This piece passes the pull of an M12 bolt, 34 kN, from the bolt head into a disc spring and keeps the two concentric.

Take the spring's upper face as datum. The spring is 100 mm outside, 51 mm in the bore and 6 mm thick; it stands 8.2 mm high when free and 7.1 mm as tightened, on a flat aluminium floor. The bolt head is a 27 mm hexagon with a 0.6 mm radius under it, and it turns on this piece during tightening.

Spring and washer are slid sideways together into a T-slot. Over the free spring there is 3.6 mm of height at 28 mm radius. The slot's mouth is 40 mm wide, and the washer must not drop out through it when the bolt is removed. An insulating sleeve, 16 mm outside and 12.5 mm in the bore, ends below and must not pass through. Service is dry, at about 100 °C. Yearly need: 2,400.

A flanged disc does all of this. The 50 mm spigot centres the spring with 1 mm of diametral play. It is 6 mm long, equal to the spring's thickness, so it clears the floor by 1.1 mm as tightened and would touch only if the spring went flat.

The flange is 56 mm across, wider than the 40 mm mouth, so it stays in the slot. At 2.8 mm thick it slides in over the free spring with 0.8 mm to spare. That is enough metal: shear round the spigot is 34,000 / (π × 50 × 2.8) = 77 MPa, and the spring's edge bears only 0.5 mm outside the spigot. Under the bolt head the full 8.8 mm carries the load.

The 13.5 mm bore clears the radius under the head, 13.2 mm across, and is too small for the sleeve.

It is turned from 42CrMo4 bar, then hardened so that the turning head does not gall it, and zinc plated.

The part in FreeCAD (millimetres):

```python
"""Thrust washer. A flange that the T-slot retains, with a spigot that centres the disc spring."""

import FreeCAD as App
import Part
from FreeCAD import Vector

DISC_T = 6
SEAT_D, SEAT_T, SEAT_BORE, SPIGOT_D = 56, 2.8, 13.5, 50  # seat and free spring slide into the T-slot together
bore = SEAT_BORE

flange = Part.makeCylinder(SEAT_D / 2, SEAT_T)
spigot = Part.makeCylinder(SPIGOT_D / 2, DISC_T, Vector(0, 0, -DISC_T))
hole = Part.makeCylinder(bore / 2, DISC_T + SEAT_T + 2, Vector(0, 0, -DISC_T - 1))
seat = flange.fuse(spigot).cut(hole).removeSplitter()

result = seat
Part.show(result)
```
